- Holds a radio receiver's two antenna tubes in a V on a quadcopter's top plate.
- Datum: the plate's top face, midway between two frame screws at y = ±14; x points outward along the arm.
- The screws are M2.5 x 8 with 4.5 mm heads. They also hold the arm, through a 2 mm plate into inserts, so they must stay tight.
- Antenna wires, 0.9 mm thick, come up through a slot in the plate, 7 mm wide, from x = -13 to 0.
- The plate ends at x = 3.5. Beyond its edge the arm's top lies at least 2 mm lower than the datum.
- Tubes: 3.2 mm outside, 1.8 mm bore. Their axes meet at (7, 0, 6), tilt 7 degrees outward, and spread 60 degrees from upright toward +y and 48 degrees toward -y. Each starts 9 mm from that point.
- Loads: knocks from hands only.
- Moulds at this maker have one slide at most. Quantity: 1,000 a year.

Two bores slant to opposite sides, so a mould would need two slides. At 1,000 a year I print the part in nylon powder instead, with no tool at all.

Each tube sits 8 mm deep in a socket 6.4 mm across, which leaves a 1.5 mm wall round a 3.4 mm bore. A narrower 2.2 mm passage runs on for the socket's last 2 mm and opens 7 mm short of the point of the V. It stops the tube and lets the wire through. The tube has 0.2 mm of play in its bore, so it is glued in. A 3 mm web ties each socket to the foot.

The foot is 1.8 mm thick, 16 mm long and 35 mm wide, with an 8 mm notch over the plate's slot so that the wires rise freely. Its outer 9 mm, which carry both webs, overhang the plate's edge.

Nylon creeps under a screw, and these screws hold the arm. So the two holes are 4.2 mm wide and take flanged brass sleeves, which must stand on the plate to carry the clamp. They are 2 mm long under the flange, and a printed foot can be 0.2 mm out. A 2 mm foot could thus come out at 2.2 mm and keep the sleeves off the plate, and the screws would clamp nylon and work loose. So the foot is 1.8 mm thick: even at its thickest, 2 mm, it lets the sleeves reach the plate. At its thinnest, 1.6 mm, it has 0.4 mm of play under the flanges, so the sleeves are glued into it.

The model, in CadQuery:

```python
"""Antenna holder. The origin is the quadcopter's centre, on the plate's top face: 59 mm inward of the brief's datum."""

import math
import cadquery as cq

ROOT_SLOT = (52.5, 13, 7)  # distance, length, width
POST_X = 59
UPPER_Y = 14
UPPER_HOLES = [(POST_X, UPPER_Y), (POST_X, -UPPER_Y)]
V_X, V_Z, V_LEAN, V_SPREAD = 66, 6, 7, {1: 60, -1: 48}  # spread from the upright, toward +y (1) and toward -y (-1)
HOLDER_SOCKET, HOLDER_T, TUBE_OD, TUBE_ID, TUBE_SPAN = (7, 17, 6.4), 1.8, 3.2, 1.8, (9, 115)  # the foot is 0.2 thinner than the sleeves are long, so that they stand on the plate
LIMITER_D = 4


def antenna_axis(side):
    """Where an antenna tube lies, with z along it from the point of the V."""
    return (
        cq.Location((V_X, 0, V_Z))
        * cq.Location((0, 0, 0), (0, 1, 0), V_LEAN)
        * cq.Location((0, 0, 0), (1, 0, 0), -side * V_SPREAD[side])
    )


start, end, diameter = HOLDER_SOCKET
holder = (
    cq.Workplane("XY")
    .center(POST_X + 4.5, 0)
    .rect(16, 2 * UPPER_Y + 7)
    .extrude(HOLDER_T)
    .edges("|Z")
    .fillet(3.4)
)
holder = holder.cut(
    cq.Workplane("XY").center(POST_X - 5, 0).slot2D(21, ROOT_SLOT[2] + 1).extrude(HOLDER_T)
)

lean = math.radians(V_LEAN)
web_plane = cq.Plane(origin=(V_X, 0, V_Z), xDir=(0, 1, 0), normal=(math.cos(lean), 0, -math.sin(lean)))
for side in (1, -1):
    spread = math.radians(V_SPREAD[side])
    low, high = ((s * math.sin(spread), s * math.cos(spread)) for s in (start + 1, end - 1))
    web = (
        cq.Workplane(web_plane)
        .polyline([
            (side * low[0], -V_Z + 0.8),
            (side * high[0], -V_Z + 0.8),
            (side * high[0], high[1]),
            (side * low[0], low[1]),
        ])
        .close()
        .extrude(1.5, both=True)
    )
    socket = (
        cq.Workplane(cq.Plane(antenna_axis(side)))
        .workplane(offset=start)
        .circle(diameter / 2)
        .extrude(end - start)
    )
    holder = holder.union(web).union(socket)

for side in (1, -1):
    axis = cq.Workplane(cq.Plane(antenna_axis(side)))
    holder = holder.cut(axis.circle(TUBE_ID / 2 + 0.2).extrude(end))
    holder = holder.cut(axis.workplane(offset=TUBE_SPAN[0]).circle(TUBE_OD / 2 + 0.1).extrude(end))

holder = holder.cut(
    cq.Workplane("XY").pushPoints(UPPER_HOLES).circle(LIMITER_D / 2 + 0.1).extrude(HOLDER_T)
)

result = holder
```
